In a telescopic column, a tube 76 mm across with a 1.5 mm wall slides inside one of 81 mm bore, and two of these guide its upper end on opposite round sides, between flats that leave about 127° of arc each. Each also stops the tube: at full travel it must land on a fixed lip 97 mm below the tube's top, whose opening has a radius of 38.4 mm. Polyester tape, 0.4 mm thick as a rule, lies between tube and guide over the top 25 mm to take up tolerance; the tube's wall may be drilled. Side load reaches 600 N, the stop carries about 10 N, it runs dry indoors, and 200 are needed a year.

Two jobs sit at opposite ends of 97 mm, so the part is a guide shell with a tail. At 200 a year a mould is hard to pay for. Printed PA12 slides dry and forms the curved shell and pegs in one piece.

The shell is 25 mm high and spans 116°. Only two lands of 26° at its edges touch, at 40.45 mm radius, 0.05 mm inside the bore; the middle is relieved by 0.4 mm. They straddle the load, so the tube cannot rock. Each takes 600 / (2 cos 45°) = 424 N on about 385 mm², or 1.1 MPa. A load aimed straight at one land puts all 600 N on it, or 1.6 MPa, which is still little for PA12. Tapers at top and bottom lead it in.

The 20 mm wide tail reaches down to the lip and overlaps it by 1.45 mm. Two 5 mm pegs in the tube's wall carry the stop load, so the tape's adhesive does not. They end 0.2 mm short of the tube's inside.

The part in CadQuery (millimetres):

```python
"""Fifth pad. Z is the tubes' axis and points up; z = 0 is the tail's lower end, 97 mm below the tube's top."""

import math
import cadquery as cq

BANDS = [(134, 247), (126, 226), (118, 207), (120, 181), (118, 164), (118, 151), (86, 139)]  # a ring at the lower end of each tube but the innermost: (outside diameter, height of its underside); only their number counts here
STAGES = len(BANDS)
TUBE_D = [116 - 8 * k for k in range(STAGES + 1)]
OVERLAPS = [112, 106] + [100] * 5  # what stays of each tube in the one outside it
TUBE_WALL = 1.5
LIP = 3
PAD_H, PAD_ARC, PAD_LAND, PAD_TAIL, PAD_RELIEF, PAD_PLAY, SHIM, PEG_D, PEG_IN = 25, 116, 26, 20, 0.4, 0.05, 0.4, 5, 12


def pad_length(k):
    return OVERLAPS[k - 1] - LIP


def peg_heights(k):
    return PEG_IN, pad_length(k) - PAD_H - PEG_IN


def arc_of(section, degrees):
    """A half section, revolved about Z through an angle that lies evenly about +X."""
    return (
        cq.Workplane("XZ")
        .polyline(section)
        .close()
        .revolve(degrees, (0, 0, 0), (0, 1, 0))
        .rotate((0, 0, 0), (0, 0, 1), -degrees / 2)
    )


def guide_pad(k):
    """Slides on two lands in the tube outside tube k; its tail sits by two pegs, and is the stage's stop."""
    r, top = TUBE_D[k] / 2, pad_length(k)
    outer, low, tail = TUBE_D[k - 1] / 2 - TUBE_WALL - PAD_PLAY, top - PAD_H, math.degrees(PAD_TAIL / r)
    relieved, middle = outer - PAD_RELIEF, PAD_ARC - 2 * PAD_LAND
    pad = arc_of([(r + SHIM, low), (relieved - 0.2, low), (outer, low + 2), (outer, top - 2), (relieved - 0.2, top), (r + SHIM, top)], PAD_ARC)
    pad = pad.cut(arc_of([(relieved, low), (outer + 1, low), (outer + 1, top), (relieved, top)], middle))
    pad = pad.union(arc_of([(r, 0), (relieved - 0.2, 0), (relieved - 0.2, low), (r, low)], tail))
    pegs = (
        cq.Workplane("YZ", origin=(r + 1, 0, 0))
        .pushPoints([(0, z) for z in peg_heights(k)])
        .circle(PEG_D / 2)
        .extrude(-(TUBE_WALL + 0.8))
    )
    return pad.union(pegs)


result = guide_pad(5)
```
